An electric actuator stands on a valve by two columns. We need the piece that joins the columns' feet to the valve's neck, 3,000 a year.

The datum is the neck's top face on the stem axis. The neck is a flat ring there, bearing out to 34 mm radius. A round collar, 34 mm across, rises through the middle and should centre the actuator while the fitter turns it to any angle. A clamp round the collar then presses on your part from above; it needs a flat seat 42 mm wide and 80 mm long, its length in line with the columns, 10 mm above the neck.

The columns stand on the same upper level, 56 mm to either side of the axis. Each is a flat oval, 20 x 12 mm, its short side pointing at the axis. An M6 tie rod runs down the centre of each and takes a nut underneath.

The stem can push or pull with 4,500 N, shared by the two columns. Plant rooms are damp, and cold pipes drip.

Both faces the neighbours need are flat and parallel, so this is a plain plate, laser-cut from 10 mm stainless 304. It needs no coating in the damp. The two tie-rod holes are 6.2 mm, narrower than the plate is thick, so they are drilled.

When the stem is pulled up, each column presses down with 2,250 N, 22 mm outside the neck's edge. That is 49.5 N m. The weakest section runs through the central hole, where 65 - 34.5 = 30.5 mm of width is left. Its section modulus is 30.5 × 10² / 6 = 508 mm³, which gives 97 N/mm². A 6 mm plate would see 270 N/mm², above the yield of 304.

The plate is therefore widest beside the hole and tapers to 55 mm toward the ends, which are rounded to 68 mm radius. That leaves 6 mm beyond each column.

The 34.5 mm hole turns freely on the collar.

CAD program (CadQuery, mm):

```python
"""Foot plate."""

import math
import cadquery as cq

INSERT_D = 34
FOOT_T, FOOT_R, FOOT_W, FOOT_END_W, FOOT_KNEE = 10, 68, 65, 55, 22
COLUMN_Y = 56
TIE_HOLE = 6.2

corner = math.sqrt(FOOT_R**2 - (FOOT_END_W / 2) ** 2)
plate = (
    cq.Workplane("XY")
    .moveTo(FOOT_END_W / 2, corner)
    .threePointArc((0, FOOT_R), (-FOOT_END_W / 2, corner))
    .lineTo(-FOOT_W / 2, FOOT_KNEE)
    .lineTo(-FOOT_W / 2, -FOOT_KNEE)
    .lineTo(-FOOT_END_W / 2, -corner)
    .threePointArc((0, -FOOT_R), (FOOT_END_W / 2, -corner))
    .lineTo(FOOT_W / 2, -FOOT_KNEE)
    .lineTo(FOOT_W / 2, FOOT_KNEE)
    .close()
    .extrude(FOOT_T)
    .edges("|Z")
    .fillet(2)
    .faces(">Z")
    .workplane(origin=(0, 0, 0))
    .hole(INSERT_D + 2 * 0.25)
    .faces(">Z")
    .workplane(origin=(0, 0, 0))
    .pushPoints([(0, -COLUMN_Y), (0, COLUMN_Y)])
    .hole(TIE_HOLE)
)

result = plate
```
